Where cables leave a turning robot joint they cross the edge of an aluminium flange, and they twist and slide there with every move. Please design a guard for that edge.

The flange has a seat for it, measured from the outer face inward: Ø26.0 for the first 0.8 mm, then Ø26.6 down to a floor at 2.0 mm. Beyond the floor the hole goes on at Ø22. Nothing may stand proud of the outer face.

Two 3.4 mm power leads and a 3 mm bus cable pass through, as do their plugs, 8.3 mm across, when the arm is built. The cables can drag the guard outward, and nobody can reach it afterwards, so it must stay in by itself. It is fitted from outside by a hand press. We use 1,000 a year.

Rubbing cables want a slippery, soft edge, so the guard is acetal. It is turned from rod; a ring this small doesn't need a mould.

It is 2 mm long and fills the seat flush. The first 0.85 mm is Ø26.1, a light press in the Ø26.0 lip. Behind that a barb of Ø26.5 opens into the wider part of the seat and catches 0.25 mm behind the lip, so a dragging cable can't draw it out. Going in, the barb is squeezed by 0.5 in 26.5 mm, or 1.9%, which acetal takes; a small taper on its leading edge starts it.

The bore is Ø21.6, 0.2 mm proud of the metal hole on every side, so the leads touch plastic first. The outer mouth has a 1 mm chamfer, where the leads bend away. The inner edge opens to Ø22 and meets the hole without a step that could stop a plug.

The model, in OpenSCAD:

```openscad
// Large cable bush. Its outer face, flush with the flange's round the hole, lies at z = -113, 4 mm further in than the flange's rim; z points inward, to the seat's floor at -111.

$fn = 96;

LEAD = 0.5;  // lead-in chamfer
EDGE = 0.3;  // broken edge
FLANGE_WEB = 4;

// keeps the leads off the flange's edge
BUSH_T = 2;
BUSH_PROUD = 0.2;
BUSH_PRESS = 0.1;

// the bush catches behind a lip of its seat
BARB = 0.25;
BARB_LIP = 0.8;
BARB_PLAY = 0.05;

barrel = 104;
band = 13;
tube_bore = 22;

output = -barrel - band;  // face of the output flange
bush_at = output + FLANGE_WEB;
bush_d = tube_bore + 2 * BUSH_T;
barb_at = bush_at + BARB_LIP + BARB_PLAY;

// The twisting leads slide on it where they leave the joint
module cable_bush_outline() {
    mouth = 1;  // chamfer where the leads come out
    inside = tube_bore / 2 - BUSH_PROUD;
    outside = (bush_d + BUSH_PRESS) / 2;
    barb = bush_d / 2 + BARB;
    end = bush_at + BUSH_T;

    polygon([
        [inside, bush_at + mouth],
        [inside + mouth, bush_at],
        [outside, bush_at],
        [outside, barb_at],
        [barb, barb_at],
        [barb, end - LEAD],
        [barb - EDGE, end],
        [inside + BUSH_PROUD, end],
        [inside, end - BUSH_PROUD]
    ]);
}

rotate_extrude() cable_bush_outline();
```
